Glass tape in epoxy holds the magnets of a motor rotor against centrifugal force. At each end the cured tape lies on a brass ring, and its edge has to be trapped there so that it can't lift or fray. Design the part that traps it.

Interfaces, with z outward from the magnets' end:
- Brass ring: 99 mm outside from z = 2.5 to its end face at z = 8.
- Tape: 0.4 mm thick on that seat, ending at z = 7. It is fragile at the edge.
- Stator bore: 105 mm; the rotor slides through it at assembly, so keep at least 1 mm of radial clearance.
- The magnets' stray field must not be led across their ends.

It turns at 2,000 rpm beside a winding at about 125 °C. Two per motor, 6,000 a year.

Clamping the tape evenly all round calls for a shrunk ring, and the stray field calls for one that is hardly magnetic. I turn it from 304 stainless tube.

The tape is 99.8 mm outside and the ring's bore 99.74 mm, so it grips with 0.06 mm. Even if the tape didn't yield, the hoop stress when cold would be 0.06/99.8 x 193,000 = 116 MPa, below the steel's yield of about 205 MPa. Warming the ring by 100 K opens it by some 0.17 mm, enough to drop it on without scraping the tape. A tapered mouth guards the edge as well.

A lip 1 mm thick reaches in to 94 mm and stops against the brass ring's end face. It sets the depth, covers the tape's edge and gives epoxy a surface to hold.

At 102.6 mm outside, the ring clears the stator bore by 1.2 mm.

CAD program (FreeCAD, mm):

```python
"""Band ring."""

import FreeCAD as App
import Part
from FreeCAD import Vector

END_RING_W = 8
BAND_SEAT_D = 99
BAND_T = 0.4
BAND_RING_D, BAND_RING_W, BAND_RING_LIP, BAND_RING_BORE, BAND_RING_PRESS = 102.6, 6, 1, 94, 0.06


def section(profile):
    points = [Vector(x, 0, z) for x, z in profile]
    return Part.Face(Part.makePolygon(points + points[:1]))


BAND_GRIP = BAND_SEAT_D / 2 + BAND_T - BAND_RING_PRESS / 2
BAND_RING_END = END_RING_W + BAND_RING_LIP
BAND_RING_OUTSIDE = [(BAND_RING_D / 2, BAND_RING_END - BAND_RING_W), (BAND_RING_D / 2, BAND_RING_END - 0.3), (BAND_RING_D / 2 - 0.3, BAND_RING_END)]
BAND_RING_INSIDE = [(BAND_RING_BORE / 2, BAND_RING_END), (BAND_RING_BORE / 2, END_RING_W), (BAND_GRIP, END_RING_W),
    (BAND_GRIP, BAND_RING_END - BAND_RING_W + 0.8), (BAND_GRIP + 0.3, BAND_RING_END - BAND_RING_W)]

ring = section(BAND_RING_OUTSIDE + BAND_RING_INSIDE).revolve(Vector(0, 0, 0), Vector(0, 0, 1), 360)

result = ring
Part.show(result)
```
